A robot's cable conduit runs round the foot of its turning column. One part carries it there and also roofs the gap between column and base. It is bolted under the column's foot and turns with it.

Radii are from the swing axis, heights from the foot's underside, up positive.
- Foot: spigot 448 mm across, flat face out to radius 276, six M8 threads on a 484 mm circle.
- Five conduit clamps stand on top. Each needs two M8 screws with nuts, at radii 310 and 335, at −28°, −57°, −88°, −125° and 172°.
- A gauge's feeler, 3 mm thick, passes through at radius 290, at 30°. It comes out of a boss on the foot's side, about 47 mm across and flush with the flat face.
- The base's fixed sheet cover has a radius of 404 and ends at −15. Dust and drips must not fall inside it.
- Load: the conduit, and a hand's 100 N at the edge.

Yearly need: 400.

This is a round roof with a turned-down edge. At 400 a year a drawing die of this size doesn't pay, but a spinning former does, so it is spun from DC01 sheet, 3 mm thick.

The lip has an inner radius of 415 and hangs to −24. It overlaps the fixed cover by 9 mm in height and clears it by 11 all round, so drips fall outside. It also stiffens the rim. A hand's 100 N pulls the plate down and off the foot's face, so it acts 176 mm outside the foot's screws; shared by 150 mm of plate, that is about 78 N/mm², which soft sheet stands.

The middle hole is 450 mm and slips over the spigot. Sixteen holes of 9 mm take the M8 screws of foot and clamps, and one of 14 lets the feeler through with room to spare; the foot's boss covers it against drips. The lip's trimmed rim is broken by 0.5 mm for the fitter's hands.

The model, in FreeCAD:

```python
"""Hose tray."""

import math
import FreeCAD as App
import Part
from FreeCAD import Vector


def polar(r, angle, centre=(0, 0)):
    return (centre[0] + r * math.cos(math.radians(angle)), centre[1] + r * math.sin(math.radians(angle)))


def bolt_circle(d, count, phase=0, z=0, centre=(0, 0)):
    return [(*polar(d / 2, phase + 360 * k / count, centre), z) for k in range(count)]


DOWN = Vector(0, 0, -1)
CLEAR = {5: 5.5, 6: 6.6, 8: 9, 10: 11, 12: 13.5, 16: 17.5}  # ISO 273 clearance holes
EDGE = 0.5
WAIST_GAUGE = (290, 30)
WAIST_GAUGE_AT = polar(*WAIST_GAUGE)
TRAY_R, TRAY_T, TRAY_LIP, TRAY_BEND, TRAY_HOLE, TRAY_CIRCLE = 415, 3, 24, 6, 450, (484, 6, 0)
TRAY_HOSE_R, TRAY_CLAMP_ANGLES = 388, (-28, -57, -88, -125, 172)
RIM_CLAMP_SCREWS = (53, 78)
# mouths, diameter and depth
TRAY_HOLES = [(bolt_circle(*TRAY_CIRCLE, 0), CLEAR[8], TRAY_T), ([(*WAIST_GAUGE_AT, 0)], 14, TRAY_T),
              ([(*polar(TRAY_HOSE_R - inward, angle), 0) for angle in TRAY_CLAMP_ANGLES for inward in RIM_CLAMP_SCREWS], CLEAR[8], TRAY_T)]


def drill(part, *groups):
    """Cuts through holes into the part."""
    tools = [Part.makeCylinder(d / 2, depth + 2, Vector(*at) - DOWN, DOWN)
             for mouths, d, depth in groups for at in mouths]
    return part.cut(tools)


def half_section():
    """The section of the tray, with its lip bent down and the lip's edges chamfered."""
    outer_r = TRAY_R + TRAY_T
    bend = (TRAY_R - TRAY_BEND, -TRAY_T - TRAY_BEND)  # centre of both bend radii

    def point(r, z):
        return Vector(r, 0, z)

    def bend_arc(radius):
        return Part.Arc(*[point(*polar(radius, angle, bend)) for angle in (90, 45, 0)]).toShape()

    top = Part.makePolygon([point(bend[0], -TRAY_T), point(TRAY_HOLE / 2, -TRAY_T),
                            point(TRAY_HOLE / 2, 0), point(bend[0], 0)])
    lip = Part.makePolygon([point(outer_r, bend[1]),
                            point(outer_r, -TRAY_LIP + EDGE),
                            point(outer_r - EDGE, -TRAY_LIP),
                            point(TRAY_R + EDGE, -TRAY_LIP),
                            point(TRAY_R, -TRAY_LIP + EDGE),
                            point(TRAY_R, bend[1])])
    return Part.Face(Part.Wire([*top.Edges, bend_arc(TRAY_BEND + TRAY_T), *lip.Edges, bend_arc(TRAY_BEND)]))


tray = half_section().revolve(Vector(0, 0, 0), Vector(0, 0, 1), 360)
tray = drill(tray, *TRAY_HOLES)

result = tray
Part.show(result)
```
